The back half of a casing is wanted for a bag pole, 150 a year; it meets a front half on an upright seam plane and carries no bags. With x from the instrument's centre and z from the bench, it hides a beam whose back face is 20 mm behind the seam, bounded by arcs of 524 mm about (30, 1311) and 498 mm about (30, 1330), level at z 901, from x -255 to 315, and a stem 52 to 56 mm wide, its back face 8 mm behind the seam, that leans from (-13, 420) to (-66, 768). Hook wires of 6 to 7 mm pass down through the seam at x -276, -156, 158 and 336, where they are weighed and must never touch, and at x 20 and 80, where they are fixed; M4 screws from behind enter at (-190, 857), (30, 818), (250, 857) and (-4, 460), and the instrument's top is at z 401.

The shell is long but under 23 mm deep and carries nothing, so it suits vacuum forming: one simple tool, where an injection mould of this length would be hard to justify for 150 a year. ABS sheet of 3.2 mm thins to about 2.75 mm. The sides have 3 degrees of draft and the outer edges are rounded.

Its inner back face lies on the beam, 20 mm behind the seam, so the arm's three screws clamp it against metal and don't dish it. The fourth needs a 12 mm spacer against the stem. The arm's skin follows the beam 11 mm outside it, on arcs of 535 and 487 mm.

The hook openings are routed half into each shell. Weighed hooks get 20 mm along the arm, at least 6 mm free on each side, and fixed ones get 10 mm. Across the seam every opening is 10 mm, which leaves at least 1.5 mm before and behind the wire. The foot stops 0.3 mm above the instrument's top.

The part in CadQuery (millimetres):

```python
"""Rear pole shell."""

from math import cos, radians, sin, sqrt, tan
import cadquery as cq

NECK_Z = 401
POLE_D = 45.5
POLE_EDGE = 10
POLE_TOP = 912
POLE_DRAFT = 3
POLE_PAST = 5
POLE_WALL = 2.75
POLE_SPARE = 0.08
POLE_TIP = 344
ARM_X, ARM_TOP_Z, ARM_TOP_R, ARM_LOW_Z, ARM_LOW_R = 30, 843, 487, 776, 535
POLE_FOOT_Z, POLE_RUN_OUT = NECK_Z + 0.3, 370
POLE_STEM = [(-47, POLE_RUN_OUT), (-47, 440), (-110, 812), (-39, 798), (14, 456), (49, 414), (49, POLE_RUN_OUT)]
STEM_HOLLOWS, STEM_HEEL = [(-47, 440, 120), (14, 456, 60)], (49, 414, 14)
ARMPITS = [(-108, 794, 28), (-36, 780, 44)]
SHELL_SCREWS, STEM_SCREW = [(-190, 857), (ARM_X, 818), (250, 857)], (-4, 460)
WEIGHED = [(-276, 885, -1, 1), (-156, 820, -1, 1), (158, 801, 1, -1), (336, 885, 0, -1)]
FIXED_X = (20, 80)
HOOK_SLOT = 10
WEIGHED_SLOT = 20


def arm_z(x, low_z, radius):
    return low_z + radius - sqrt(radius**2 - (x - ARM_X) ** 2)


def room_inset(z):
    """How far the drafted room lies inside the pole's outline at height z."""
    return POLE_WALL + (z - POLE_PAST) * tan(radians(POLE_DRAFT))


def room_outline(z):
    """The room's outline at height z: the arm's lower arc with the stem, closed far above the arm."""
    inset = room_inset(z)
    radius = ARM_LOW_R - inset
    centre = ARM_LOW_Z + ARM_LOW_R
    stem = (
        cq.Workplane("XY", origin=(0, 0, z))
        .polyline(POLE_STEM[::-1])
        .close()
        .offset2D(-inset, "intersection")
        .extrude(1)
    )
    plate = (
        cq.Workplane("XY", origin=(0, 0, z))
        .moveTo(ARM_X - radius, centre)
        .threePointArc((ARM_X, centre - radius), (ARM_X + radius, centre))
        .close()
        .extrude(1)
        .union(stem)
    )
    corners = [(x, y, r + inset) for x, y, r in [*STEM_HOLLOWS, *ARMPITS]]
    corners.append((STEM_HEEL[0], STEM_HEEL[1], STEM_HEEL[2] - inset))
    for x, y, r in corners:
        plate = plate.edges("|Z").edges(cq.selectors.NearestToPointSelector((x, y, z + 0.5))).fillet(r)
    return plate.faces("<Z").wires().val()


def pole_room():
    """The room in half of the pole, run on past its seam at z = 0; x and y are the product's x and z."""
    z0, z1 = -POLE_PAST, POLE_D / 2 - POLE_WALL
    low, high = z0 - 1, z1 + 1
    above_arm = cq.Solid.makeCone(
        ARM_TOP_R + room_inset(low),
        ARM_TOP_R + room_inset(high),
        high - low,
        cq.Vector(ARM_X, ARM_TOP_Z + ARM_TOP_R, low),
    )
    below_top = (
        cq.Workplane("YZ")
        .polyline([(300, low), (POLE_TOP - room_inset(low), low), (POLE_TOP - room_inset(high), high), (300, high)])
        .close()
        .extrude(500, both=True)
    )
    room = (
        cq.Workplane(obj=cq.Solid.makeLoft([room_outline(z0), room_outline(z1)], True))
        .cut(cq.Workplane(obj=above_arm))
        .intersect(below_top)
    )
    room = (
        room.faces(">Z")
        .edges()
        .filter(lambda e: e.Center().y > POLE_RUN_OUT + 8)
        .fillet(POLE_EDGE - POLE_WALL)
    )
    for side in (-1, 1):
        tip = cq.Plane(
            origin=(ARM_X + side * POLE_TIP, POLE_TOP - POLE_WALL, 0),
            xDir=(-sin(radians(20)), side * cos(radians(20)), 0),
            normal=(side * cos(radians(20)), sin(radians(20)), 0.2),
        )
        room = room.cut(cq.Workplane(tip).rect(200, 200).extrude(100))
    return room


half = cq.Workplane("XY", origin=(0, 0, POLE_SPARE)).moveTo(0, (POLE_FOOT_Z + 1000) / 2).rect(1000, 1000 - POLE_FOOT_Z).extrude(POLE_D - POLE_SPARE)
part = pole_room().solids().shell(POLE_WALL).intersect(half)

# slots for the hooks
for xs, length in ((FIXED_X, HOOK_SLOT), ([hook[0] for hook in WEIGHED], WEIGHED_SLOT)):
    slots = (
        cq.Workplane("XY", origin=(0, 0, -1))
        .pushPoints([(x, arm_z(x, ARM_LOW_Z, ARM_LOW_R)) for x in xs])
        .box(length, 28, HOOK_SLOT / 2 + 1, centered=(True, True, False))
    )
    part = part.cut(slots)

# screw holes
screws = cq.Workplane("XY", origin=(0, 0, 12)).pushPoints([*SHELL_SCREWS, STEM_SCREW]).circle(5 / 2).extrude(18)
part = part.cut(screws)

result = part.mirror("XY")
```
